This piece closes the gear chamber of a turning column and holds the motor that drives it. Datum: the column's axis and the piece's underside.

Below, it is welded to a ring of 276 mm bore and 400 mm outside. Above, a 20 mm disc is welded on; the column's load passes through: 8 kN down, 4 kN m of tilt and 3.2 kN m of torque.

From below it takes the outer ring of an 80 x 100 x 10 bearing, flush with the datum. A fixed 65 mm tube runs through the middle, with a 65 x 85 x 10 seal around it. The motor's axis is at x = -110, its face 28 mm up; it has a 130 mm square flange, a 110 mm pilot 5 mm high, and four M8 on a 145 mm circle. A 48 mm pinion passes down. Grease nipple and vent, both M6, sit at (20, ±90). The chamber must stay grease-tight. We need 150 a year.

The seats add up to the thickness: 10 mm for the bearing, 2 mm of relief behind it, a 6 mm web, 10 mm for the seal and a 2 mm milled pocket for the motor make 30 mm. The column's load alone would need far less.

S235 plate welds readily to ring and disc. It is flame-cut to 380 mm, which leaves a 10 mm ledge on the ring for the outer seam. Bearing, seal and motor seats are milled after welding, so that heat cannot spoil the gears' 110 mm centre distance.

The web's 77 mm bore clears the tube. The pinion gets a 54 mm hole, 3 mm clear all round, and the pilot a recess 7 mm deep. Between that recess and the seal's seat 12.5 mm of steel remain. The M8 threads end blind, so no grease creeps up them. Four 9 mm holes on a 320 mm circle take the fixture's bolts.

The part in CadQuery (millimetres):

```python
"""Gear cover."""

import math
import cadquery as cq

PITCH = {8: 1.25}
CORE = {6: 5, 8: 6.8}
CLEAR = {8: 9}
THREAD = {8: 18}  # depth of blind threads
LEAD_IN = 0.5


def polar(radius, angle):
    return radius * math.cos(math.radians(angle)), radius * math.sin(math.radians(angle))


def ring(diameter, count, start=0):
    return [polar(diameter / 2, start + 360 * k / count) for k in range(count)]


MOTOR_PILOT, MOTOR_CIRCLE = 110, 145
HUB_Z = 235
HUB_H = 60
COVER_CLAMPS = ring(320, 4, 45)
COVER_D, COVER_T, COVER_BORE = 380, 30, 77
HUB_PORTS, PORT_THREAD = [(20, 90), (20, -90)], 8  # places of grease nipple and vent screw, and depth of their threads
HUB_PAD, PINION_WAY, PILOT_DEPTH, BEARING_RELIEF = (-178, 56, 68, 12), 54, 7, (92, 2)  # motor pad from x to x, half width and corner
GEAR_BEARING, TUBE_SEAL = (80, 100, 10), (65, 85, 10)  # 61816 and DIN 3760
MODULE = 2
PINION_TEETH = 22
WHEEL_TEETH = 88
SLEW_MOTOR_X = -MODULE * (PINION_TEETH + WHEEL_TEETH) / 2
GEAR_BEARING_Z = HUB_Z + HUB_H
SLEW_MOTOR_Z = GEAR_BEARING_Z + COVER_T - 2


def tapped(points, size, z):
    """Blind threads, drilled three pitches deeper."""
    depth = THREAD[size]
    drilled = depth + 3 * PITCH[size]
    core = CORE[size]
    tool = (
        cq.Workplane("XZ")
        .polyline([
            (0, z),
            (size / 2, z),
            (size / 2, z - depth),
            (core / 2, z - depth),
            (core / 2, z - drilled),
            (0, z - drilled - core * 0.18),
        ])
        .close()
        .revolve(360, (0, 0, 0), (0, 1, 0))
        .val()
    )
    return cq.Workplane("XY").pushPoints(points).eachpoint(lambda loc: tool.moved(loc))


PAD_Z = SLEW_MOTOR_Z - GEAR_BEARING_Z

x0, x1, half_width, corner = HUB_PAD
pad = (
    cq.Workplane("XY", origin=((x0 + x1) / 2, 0, PAD_Z))
    .rect(x1 - x0, 2 * half_width)
    .extrude(COVER_T - PAD_Z)
    .edges("|Z")
    .fillet(corner)
)

# bearing seat and its relief from below, seal and motor seats from the pad
cover = (
    cq.Workplane("XY")
    .circle(COVER_D / 2)
    .circle(COVER_BORE / 2)
    .extrude(COVER_T)
    .cut(pad)
    .cut(cq.Workplane("XY").circle(GEAR_BEARING[1] / 2).extrude(GEAR_BEARING[2]))
    .cut(cq.Workplane("XY").circle(BEARING_RELIEF[0] / 2).extrude(GEAR_BEARING[2] + BEARING_RELIEF[1]))
    .copyWorkplane(cq.Workplane("XY", origin=(0, 0, PAD_Z)))
    .pushPoints([(0, 0)])
    .cboreHole(COVER_BORE, TUBE_SEAL[1], TUBE_SEAL[2])
    .pushPoints([(SLEW_MOTOR_X, 0)])
    .cboreHole(PINION_WAY, MOTOR_PILOT, PILOT_DEPTH)
)

# lead-ins of the three seats
SEAT_RIMS = [(GEAR_BEARING[1], 0), (TUBE_SEAL[1], PAD_Z), (MOTOR_PILOT, PAD_Z)]
cover = (
    cover.edges("%CIRCLE")
    .filter(lambda e: any(abs(e.radius() - d / 2) < 1e-3 and abs(e.Center().z - z) < 1e-3 for d, z in SEAT_RIMS))
    .chamfer(LEAD_IN)
)

motor_screws = [(SLEW_MOTOR_X + x, y) for x, y in ring(MOTOR_CIRCLE, 4, 45)]

result = (
    cover.cut(tapped(motor_screws, 8, PAD_Z))
    .copyWorkplane(cq.Workplane("XY", origin=(0, 0, COVER_T)))
    .pushPoints(HUB_PORTS)
    .hole(CORE[6])
    .pushPoints(HUB_PORTS)
    .hole(6, PORT_THREAD)
    .pushPoints(COVER_CLAMPS)
    .hole(CLEAR[8])
)
```
